- Takes a small servo motor's torque to a nylon wheel: 2.2 mN m at stall and 13,200 rpm at 4.8 V, rising to 2.75 mN m and 16,500 rpm at 6 V
- Datum: the motor's front face, on its shaft axis
- Shaft: 1.5 mm, ending at 2.7 mm, with a 12-ridge knurl 1.6 mm across over its last 1.6 mm
- Motor bearing boss: up to 1.0 mm
- Wheel: 51 teeth, module 0.3, shift -0.5, 9.0 mm away, from 1.4 to 2.4 mm; lowered on from the shaft's end
- Reduction 5.67:1
- Must pass a 4.42 mm hole with the motor; fixed roof at 2.95 mm
- The motor gets hot in a long stall
- 100,000 a year

Nine teeth against 51 give the ratio, and 9.0 mm centres then make the module 0.3. The pinion is 3.5 mm over its tips, so it passes the 4.42 mm hole.

After a 1.5 mm bore only 0.35 mm is left below the tooth roots. A plastic pinion that thin would creep or split on a knurled shaft next to a hot motor, so it is brass. The blank is turned and bored from bar, then hobbed, which cuts true teeth in a free-machining metal at little cost.

The length of 1.5 mm fills the space from just above the motor's boss to the shaft's end and covers the wheel's 1.0 mm face with room at both sides. The knurl bites 0.05 mm a side into the bore, which has a small lead-in. A 0.2 mm chamfer on the outer end of the teeth guides the wheel into mesh as it is lowered.

CAD program (FreeCAD, mm):

```python
"""Motor pinion; z = 0 is its inner end, 1.2 mm out from the motor's front face, and +z points to the shaft's end."""

import FreeCAD as App
import Part
from FreeCAD import Vector
from math import acos, cos, pi, radians, sin, tan

FIRST_CENTRES = 9.0
LEAD_IN = 0.3
PRESSURE_ANGLE = 20
MESH_1 = (0.3, (9, 0.4, 0.9, 0.4), (51, -0.5, 0.95, 0.4), FIRST_CENTRES, 0.08)  # module, (teeth, shift, addendum, root play under the mate's tip) of the pinion and of the wheel, centres, backlash shared by the two
PINION_L, PINION_BORE, PINION_CHAMFER = 1.5, 1.5, 0.2
MODULE, PINION, WHEEL, CENTRES, BACKLASH = range(5)


def tip_radius(mesh, member):
    count, shift, addendum, _ = mesh[member]
    return mesh[MODULE] * (count / 2 + addendum + shift)


def teeth(mesh, member):
    """The outline of a mesh's pinion or wheel, with one tooth on +x; each root is one arc, tangent to both its flanks."""
    module, (count, shift, _, root_play) = mesh[MODULE], mesh[member]
    alpha, pitch = radians(PRESSURE_ANGLE), 2 * pi / count
    base, tip = module * count / 2 * cos(alpha), tip_radius(mesh, member)
    root = mesh[CENTRES] - tip_radius(mesh, WHEEL if member == PINION else PINION) - root_play * module
    half_at_base = (pi / 2 + 2 * shift * tan(alpha) - mesh[BACKLASH] / 2 / module) / count + tan(alpha) - alpha
    slope = lambda r: acos(min(base / r, 1))
    half = lambda r: half_at_base - tan(slope(r)) + slope(r)
    foot = root
    for _ in range(12):
        gap = pitch / 2 - half(foot)
        foot = root / (cos(gap) - sin(gap) * tan(pi / 4 - (slope(foot) + gap) / 2))
    radii = [foot + (tip - foot) * (k / 5) ** 1.5 for k in range(6)]
    point = lambda r, angle: Vector(r * cos(angle), r * sin(angle), 0)

    def spline(points):
        curve = Part.BSplineCurve()
        curve.interpolate(points)
        return curve.toShape()

    edges = []
    for k in range(count):
        rise, fall = ([point(r, k * pitch + side * half(r)) for r in radii] for side in (-1, 1))
        edges += [
            spline(rise),
            Part.Arc(rise[-1], point(tip, k * pitch), fall[-1]).toShape(),
            spline(fall[::-1]),
            Part.Arc(fall[0], point(root, (k + 0.5) * pitch), point(foot, (k + 1) * pitch - half(foot))).toShape(),
        ]
    return Part.Face(Part.Wire(edges))


def lead_in(diameter, size=LEAD_IN):
    """A cone that chamfers a hole's mouth at z = 0, the hole running down."""
    return Part.makeCone(diameter / 2, diameter / 2 + size, size, Vector(0, 0, -size))


pinion, mouth, tip = teeth(MESH_1, PINION), lead_in(PINION_BORE, 0.1), tip_radius(MESH_1, PINION)
part = pinion.extrude(Vector(0, 0, PINION_L))
# The chamfer leads the wheel into mesh
chamfer_top = tip - PINION_CHAMFER
part = part.common(Part.makeCone(chamfer_top + PINION_L, chamfer_top, PINION_L))
part = part.cut(Part.makeCylinder(PINION_BORE / 2, PINION_L))
part = part.cut(mouth.rotated(Vector(0, 0, 0), Vector(1, 0, 0), 180))

result = part
Part.show(result)
```
